A robot lifts itself off the floor with an arm that swings on this shaft. The shaft turns with the arm.

- Datum: midway between two side plates. Their outer faces are at ±177.8 mm.
- Flanged bronze bushes, 10 mm bore, sit in the plates; their rims are at ±169.95 mm.
- The arm, a tube 50.8 mm wide along the shaft and 22.2 mm high inside, is centred at -7 mm. An M5 bolt through tube and shaft fixes it.
- A torsion spring lies round the rear half and closes to about 22 mm inside. It pushes on an M5 screw in the shaft at +106 mm.
- M5 screws with washers close both ends.
- Load: 3.1 kN across the shaft, from a cord beside the arm at -35 mm, within 25 degrees of the arm's length.
- A few slow climbs a day. One a year.

With 3.1 kN near the middle of a 349 mm span, bending decides. Arm and spring leave room for just under 22 mm, so I turn the body to 20.6. The cord pulls just beside the arm, so the nearer wall passes on nearly all of it, which gives about 267 N m and 310 MPa. 7075-T6 yields near 500; 6061 would stay bent.

The bolt's 5.1 mm hole runs across the arm's length, so at full load it lies near the neutral axis and costs little strength. A second cross hole takes the spring's screw.

The ends are turned to 9.92 mm for the bushes. The shoulders are 339.5 mm apart, which leaves 0.4 mm of float, and the ends stand 0.2 mm proud of the plates, so their screws can't clamp the pivot. Both are tapped M5.

The weak spot is stiffness. At full load the shaft bends about 4 mm and bears on the bushes' edges, which I accept for a few slow climbs.

The model, in CadQuery:

```python
"""Pivot shaft, standing on its front end: the datum midway between the plates is at z = 178, and +z is the brief's plus side."""

import math
import cadquery as cq

INCH = 25.4
GRID_HOLE = 5.1
PLATE = 6.35
THREAD_PITCH = {3: 0.5, 4: 0.7, 5: 0.8, 6: 1.0, 8: 1.25}
BREAK = 0.4  # lead-in on turned ends and bores
MAST_Y = (-190.5, 12.7)  # the first value places the side plates
CROSS_Y = (*MAST_Y, 190.5)
POST_TAP = 13
CLIMB_Y = -CROSS_Y[0] - INCH / 2  # outer faces of its plates
ARM_Y = -7
PIVOT_D = 20.6
JOURNAL_D = 10
BUSH_RIM = 1.5
JOURNAL_PLAY = 0.08
SPRING_Y = 114
SPRING_PEG = 8


def profile(steps, lead):
    """Points (radius, z) along steps (diameter, length), with both ends broken by lead: inward if it is positive."""
    points, z = [], 0
    for diameter, length in steps:
        points += [(diameter / 2, z), (diameter / 2, z + length)]
        z += length
    if not lead:
        return points
    (low, _), (high, _) = points[0], points[-1]
    return [(low - lead, 0), (low, abs(lead)), *points[1:-1], (high, z - abs(lead)), (high - lead, z)]


def height(steps):
    return sum(length for _, length in steps)


def turned(outside, inside=None, lead=BREAK):
    """A round piece on z = 0 from its steps outside and inside."""
    bore = profile(inside, -lead) if inside else [(0, 0), (0, height(outside))]
    return (
        cq.Workplane("XZ")
        .polyline([*profile(outside, lead), *bore[::-1]])
        .close()
        .revolve(360, (0, 0, 0), (0, 1, 0))
    )


def tap_drill(size, depth, spare=3):
    """Diameter and full depth of the hole for a blind thread."""
    return round(size - THREAD_PITCH[size], 1), depth + spare * THREAD_PITCH[size]


def blind_thread(size, depth, spare=3):
    """What drill and tap take out, downward from z = 0."""
    core, drilled = tap_drill(size, depth, spare)
    point = core / 2 / math.tan(math.radians(59))
    return (
        cq.Workplane("XZ")
        .polyline([(0, 0), (0, -drilled - point), (core / 2, -drilled), (core / 2, -depth), (size / 2, -depth), (size / 2, 0)])
        .close()
        .revolve(360, (0, 0, 0), (0, 1, 0))
    )


def end_threads(bar, length, size, depth):
    thread = blind_thread(size, depth)
    return bar.cut(thread.rotate((0, 0, 0), (1, 0, 0), 180)).cut(thread.translate((0, 0, length)))


CLIMB_IN = CLIMB_Y - PLATE
PIVOT_SHAFT = [(JOURNAL_D - JOURNAL_PLAY, PLATE + BUSH_RIM + 0.4), (PIVOT_D, 2 * (CLIMB_IN - BUSH_RIM - 0.2)), (JOURNAL_D - JOURNAL_PLAY, PLATE + BUSH_RIM + 0.4)]
PIVOT_END = height(PIVOT_SHAFT) / 2

part = end_threads(turned(PIVOT_SHAFT), height(PIVOT_SHAFT), 5, POST_TAP)
for y, diameter in ((ARM_Y, GRID_HOLE), (SPRING_Y - SPRING_PEG, 5)):  # the arm's bolt; M5 for the spring's screw
    part = part.cut(
        cq.Workplane("YZ", origin=(0, 0, PIVOT_END + y))
        .circle(diameter / 2)
        .extrude(PIVOT_D, both=True)
    )

result = part
```
